This slide lifts a glue robot's head through 100 mm inside a channel 69 mm wide, and reaches out through slots on both sides to a head plate in front of a fixed cover. From the middle of its two ball blocks in height, the channel's centre line and the blocks' top faces, it meets: blocks at ±22 mm height, 17 left, M3 at 20 high × 25 wide; belt anchor, M3 at ±5, 15 right; home flag, M3 at ±6, 2.5 right; M4 buffers at ±44, 17 left, 4 ahead; an M4 spring post 62 below, 29 right; slots 20 to 31 ahead; cover edges at ±41 across; head plate 44 ahead, M4 at ±17.5 height, ±46 across. Slide and payload weigh 41 N, the spring pulls 4 to 15 N, and a loaded start already takes 55 of the drive's 60 N; make 300 a year.

Weight matters most, because the drive has 5 N to spare. The part has about 200 cm³, so 0.55 kg in 6061; in steel it would be 1 kg heavier, and that 10 N alone would overload the drive.

I mill it in one piece, so the seats for the ball blocks and for the head plate are cut from the same block. The body is 88 × 67 mm, 1 mm clear of the channel on each side, and 29 mm thick to reach from the blocks to the slots. The screws for blocks and anchor sit at the bottom of deep counterbores with 4.8 mm under their heads, so short M3 screws do.

Wings 8 mm thick pass through the 11 mm slots. At their ends, ears turn forward to the head plate, 1 mm outside the cover's edges. The ears are 8 mm thick too, which leaves 2 mm beside each M4 thread.

A narrow tail, 12.5 mm wide, reaches down to the spring's post; the rest of the lower end stops at the buffer's seat.

The buffers' holes lie 5 mm ahead, where the brief has 4. At 4 the buffers would foul the ball blocks' grease nipples by up to 0.6 mm: the nipples' hexagons stand 0.85 mm past the body's ends and come within 0.4 mm of the blocks' top faces, and the buffers, 10 mm across, would reach 1 mm behind those faces. At 5 they clear the nipples by 0.4 mm; the fixed stops reach 7 mm ahead and still meet the buffers. I ask the lead engineer to enter the 5 in the brief.

CAD program (build123d, mm):

```python
"""Z carriage. The origin is the brief's datum; x points down, y to the right as seen from the front, and z ahead. Its ears reach round the cover, and its tail carries the spring's post."""

import math
from build123d import *

UP = (0, 0, 1)
DOWN = (0, 0, -1)
BOTH = (-1, 1)
CUT = Mode.SUBTRACT
CLEAR = {3: 3.4, 4: 4.5, 5: 5.5, 6: 6.6, 8: 9}
COUNTERBORE = {3: 6.5, 4: 7.5, 5: 9.5, 6: 11, 8: 14}
CARRIAGE_Z, CARRIAGE_T = 35, 8
ANCHOR_SCREWS = [(-5, 4.5), (5, 4.5)]
FLAG_SCREWS = [(-6, -8), (6, -8)]
OVERTRAVEL = 4  # from each end of the working stroke, where the home sensor or the soft limit lies, to the buffer's first touch
BUFFER_STUD = 8
BUFFER_Z = 5  # ahead of the blocks' top faces, so that the buffers, 10 across, clear the blocks' grease nipples

class MINI_15:
    """Mini rail 15; its blocks take M3 grease nipples."""
    width, height, pitch, top, wide, long, holes, port = 15, 10, 40, 16, 32, 42.1, (20, 25), 3


class Z_DRIVE:
    """The belt axis that moves this carriage."""
    guide, rails, rail_l, blocks, centres, at = MINI_15, (-27.5,), 206, 22, 213, 100
    ends, home, lead, half, stops = (-24 - OVERTRAVEL, 76 + OVERTRAVEL), 0, 38, 44, (0, 1)


Z_REAR = 146
Z_HALF = 41
Z_WALL = 6.5
Z_BELT_Y = 10.5
Z_MOTOR_Z = 550
SLIDE_Z = Z_MOTOR_Z - Z_DRIVE.at
EAR_X, EAR_Y, EAR_T, EAR_H = 202, 46, 8, 64
HEAD_PLATE_X = 225
HEAD_PLATE_PITCH = 35
SPRING_Y = 29
SPRING_Z = (388, 582)
POST_D = 8


def on(point, way=UP, x=None):
    """A place at a point, with its z along a way."""
    return Location(Plane(origin=point, x_dir=x, z_dir=way))


def grid(dx, dy, at=(0, 0)):
    return [(at[0] + a * dx / 2, at[1] + b * dy / 2) for a in BOTH for b in BOTH]


def mirrored(half):
    return [*half, *[(-x, *rest) for x, *rest in half[::-1]]]


def rod(points, way, d, length, mode=Mode.ADD):
    with Locations(*[on(p, way) for p in points]):
        Cylinder(d / 2, length, align=(Align.CENTER, Align.CENTER, Align.MIN), mode=mode)


def drill(points, way, d, depth):
    rod(points, way, d, depth, CUT)


def counterbore(points, way, thread, depth, sunk):
    drill(points, way, CLEAR[thread], depth)
    drill(points, way, COUNTERBORE[thread], sunk)


def outline(corners):
    """A sketch through corners (x, y) or (x, y, radius)."""
    with BuildSketch() as shape:
        Polygon(*[c[:2] for c in corners], align=None)
        for r in sorted({c[2] for c in corners if len(c) > 2 and c[2]}):
            fillet([v for v in shape.vertices() if any(tuple(c[2:]) == (r,) and math.dist(c[:2], (v.X, v.Y)) < 1e-4 for c in corners)], r)
    return shape.sketch


def prism(plane, corners, length, voids=(), mode=Mode.ADD):
    with BuildSketch(plane) as section:
        add(outline(corners))
        for void in voids:
            add(outline(void), mode=CUT)
    extrude(section.sketch, amount=length, dir=plane.z_dir, mode=mode)


def block_screws(drive):
    return [p for y in drive.rails for s in BOTH for p in grid(*drive.guide.holes, (s * drive.blocks, y))]


def carriage_seats(drive, thickness, dy=0):
    """Holes in a carriage for the ball blocks, belt anchor, flag and buffers."""
    counterbore([(x, y + dy, thickness) for x, y in block_screws(drive) + ANCHOR_SCREWS], DOWN, 3, thickness, thickness - 4.8)
    drill([(x, y + dy, 0) for x, y in FLAG_SCREWS], UP, 3, CARRIAGE_T)
    for s in BOTH:
        drill([(s * drive.half, drive.rails[0] + dy, BUFFER_Z)], (-s, 0, 0), 4, BUFFER_STUD + 3)


base = Z_REAR + CARRIAGE_Z
wing, ear, body = EAR_X - base, HEAD_PLATE_X - base, Z_HALF - Z_WALL - 1
half, tail, side = Z_DRIVE.half, SLIDE_Z - SPRING_Z[0] + POST_D / 2, SPRING_Y - POST_D
with BuildPart() as carriage:
    prism(Plane.XY, [(-half, -body), (half, -body), (half, side, 5.5), (tail, side, 2), (tail, body, 2), (-half, body)], wing + EAR_T)
    prism(Plane.YZ.offset(-EAR_H / 2), mirrored([(EAR_Y + EAR_T / 2, wing), (EAR_Y + EAR_T / 2, ear), (EAR_Y - EAR_T / 2, ear), (EAR_Y - EAR_T / 2, wing + EAR_T)]), EAR_H)
    fillet([edge for edge in carriage.edges().filter_by(Axis.Z) if math.dist((abs(edge.center().X), abs(edge.center().Y)), (EAR_H / 2, body)) < 0.01], 5.5)
    carriage_seats(Z_DRIVE, wing + EAR_T, Z_BELT_Y)
    drill([(x, y, ear) for x, y in grid(HEAD_PLATE_PITCH, 2 * EAR_Y)], DOWN, 4, 12)
    drill([(SLIDE_Z - SPRING_Z[0], SPRING_Y, 0)], UP, 4, 10)

result = carriage.part
```
